We need the neck that joins a furnace's hot vessel to its water-cooled door flange, gas-tight.

Take the flange's rear face and the vessel's axis as datum. The neck is welded to that face, and 205 mm behind it to a cylinder of 500 inside and 5 wall. The door carries a conical plug, of radius 289 at the datum and 240 at the rear joint. It swings out on a side hinge and needs 7 of gap at the front and 10 at the rear. Outside, the collar leaves a radius of 312 free for the first 46, then the lining leaves 300 as far as 186 and 270 beyond.

The cylinder runs at 950 °C and grows 4.5 in radius; the flange stays near 90 °C, cooled by 5 l/min of water. Pressure is 50 mbar at most when hot, full vacuum only when cold. Yearly need: 15.

A cone answers the swinging plug: it opens from 250 inside radius at the cylinder to 296.6 at the flange, so the gap stays at 7 to 10 along the plug. A straight neck wide enough for the plug's front would leave a far wider gap at its tip.

The neck also has to drop 860 K over its length. Stainless 310 stands the hot end, and its poor conduction helps the cool one. With a 6 mm wall, about 20 × 0.0104 × 860/0.21 = 850 W reaches the flange, which warms 5 l/min of water by 2 to 3 K. Vacuum asks little: 0.1 × 297/6 = 5 N/mm².

The hot end's growth bends the wall at the flange. Hot, the wall would lean outward by about 4.2/205 = 0.02, and the stiff flange holds that back: 1.4 × 195 000 × 0.02 × √(6/300) = 770 N/mm², reckoned as elastic. That is above twice the yield point, about 400, so the seam does not set at the first heat: it yields at each heating and cooling, and can crack in time. How many heats it stands is to be tested; until that is known, it needs a regular check for cracks and leaks.

For 15 a year it is spun as a pan over a simple former, and the floor is turned away. Both rims get a 3 mm outside bevel for full welds.

The part in build123d (millimetres):

```python
"""Retort neck. Butt welded to the shell, and welded to the back of the flange from both sides.
z = 0 is the joint with the shell, the brief's cylinder; z = 205 is the flange's rear face, the brief's datum."""

import math
from build123d import *

CUT = Mode.SUBTRACT
RETORT_R = 250
DOOR_T = 15
DOOR_Y = -70
FLANGE_Y, FLANGE_T = DOOR_Y + DOOR_T, 15
MOUTH_R, NECK_L, NECK_T = 300, 220, 6
NECK_Y, NECK_TAPER = FLANGE_Y + NECK_L, (MOUTH_R - RETORT_R) / NECK_L
NECK_WALL = NECK_T * math.hypot(1, NECK_TAPER)
NECK_BEVEL = 3


def turned(profile, mode=Mode.ADD):
    """Revolves a list of (radius, z) about z."""
    with BuildSketch(Plane.XZ) as section:
        Polygon(*profile, align=None)
    revolve(section.sketch, axis=Axis.Z, mode=mode)


def neck_r(y):
    """The inside radius of the retort's neck; y runs to the rear, from -40 at the flange's rear face to 165 at the shell."""
    return RETORT_R + (NECK_Y - y) * NECK_TAPER


FLANGE_BORE_R, CONE_L = neck_r(FLANGE_Y + FLANGE_T), NECK_L - FLANGE_T


def weld_bevel(r, z, width, end):
    """What is turned off the outer edge of an upper (1) or lower (-1) rim, at 45 degrees."""
    return [(r - 2 * width, z + end * width), (r + width, z + end * width), (r + width, z - 2 * end * width)]


NECK_BEVELS = [weld_bevel(RETORT_R + NECK_WALL, 0, NECK_BEVEL, -1), weld_bevel(FLANGE_BORE_R + NECK_WALL, CONE_L, NECK_BEVEL, 1)]

with BuildPart() as neck:
    turned([(RETORT_R, 0), (RETORT_R + NECK_WALL, 0), (FLANGE_BORE_R + NECK_WALL, CONE_L), (FLANGE_BORE_R, CONE_L)])
    for bevel in NECK_BEVELS:
        turned(bevel, mode=CUT)

result = neck.part
```
